- Joins a bag gripper to a robot's wrist flange.
- Datum: the flange's axis and face. X runs along the bag.
- Flange, 140 mm across: six M8 on a 100 mm circle, the first at 30° from X; an 8 mm dowel on the same circle at 0°; a loose centring ring, 63 mm across and 11.7 mm high, in a recess 6 mm deep.
- Gripper frame: hangs on four 30 mm round pillars with M10 threads in their ends, at X ±82, Y -80 and X ±83.5, Y 80.
- Two clips for air tubes, M4, at X 75, Y ±45, on the underside.
- Load: 113 kg, lifted at 2 m/s²; in an emergency stop 0.94 kN sideways, at most 340 mm below the face.
- Room: air cylinders, 58 mm across, at X ±145 swing up to 13 mm below the face; the press cylinder's two guide rods, at X ±31, Y 0, rise to 14 mm below it.
- 60 a year.

All the robot's payload hangs here, so every kilogram saved is bag. I use 12 mm 6061-T6, laser-cut to 268 x 200 mm.

In an emergency stop a pillar pulls with 334 N of weight and, if the side load acts towards a corner, about 1,400 N from that. The flange's edge can't hold the plate up, only the M8 screws can: the pillar's lever to the nearest one is 68 mm, which makes 118 N m. Even if only a 100 mm strip carried that, less the 9 mm screw hole, the stress would be 54 MPa, and 6061-T6 yields at 240 MPa.

The centring recess is milled, 63 mm wide and 6 mm deep. With the flange's recess that gives the 11.7 mm ring 12 mm of room, so the faces close, and half the plate remains under it. The pillars' M10 screws are countersunk from above: they lie flush, and their cones centre the pillars. The thickness leaves 3 mm to the cylinders as they swing under its edges, and 2 mm to the press cylinder's guide rods when they are up. The far pair of holes stands 1.5 mm wider on each side, as the frame's pillars do.

The model, in CadQuery:

```python
"""Gripper plate. Z 0 is its underside; the flange's face lies at Z 12."""

import cadquery as cq

CLEAR = {3: 3.4, 4: 4.5, 5: 5.5, 6: 6.6, 8: 9, 10: 11, 12: 13.5, 16: 17.5}
TOOL_CIRCLE = 100
TOOL_PILOT = 63
TOOL_REGISTER = 6
TOP_L = 268
TOP_W = 200
TOP_T = 12
PILLAR_X = 82
PILLAR_Y = 80
PILLAR_WIDER = 1.5
TUBE_CLIP_X = 75
TUBE_CLIP_Y = 45


def both(size):
    return (-size, size)


PILLARS = [(x, -PILLAR_Y) for x in both(PILLAR_X)] + [(x, PILLAR_Y) for x in both(PILLAR_X + PILLAR_WIDER)]

plate = (
    cq.Workplane("XY")
    .box(TOP_L, TOP_W, TOP_T, centered=(True, True, False))
    .edges("|Z")
    .fillet(6)
    .faces(">Z")
    .workplane(origin=(0, 0, TOP_T))
    .hole(TOOL_PILOT, TOOL_REGISTER)
    .polarArray(TOOL_CIRCLE / 2, 30, 360, 6)
    .hole(CLEAR[8])
    .pushPoints([(TOOL_CIRCLE / 2, 0)])
    .hole(8)
    .pushPoints(PILLARS)
    .cskHole(CLEAR[10], 2 * 1.12 * 10, 90)
    .pushPoints([(TUBE_CLIP_X, y) for y in both(TUBE_CLIP_Y)])
    .hole(4)
)

result = plate
```
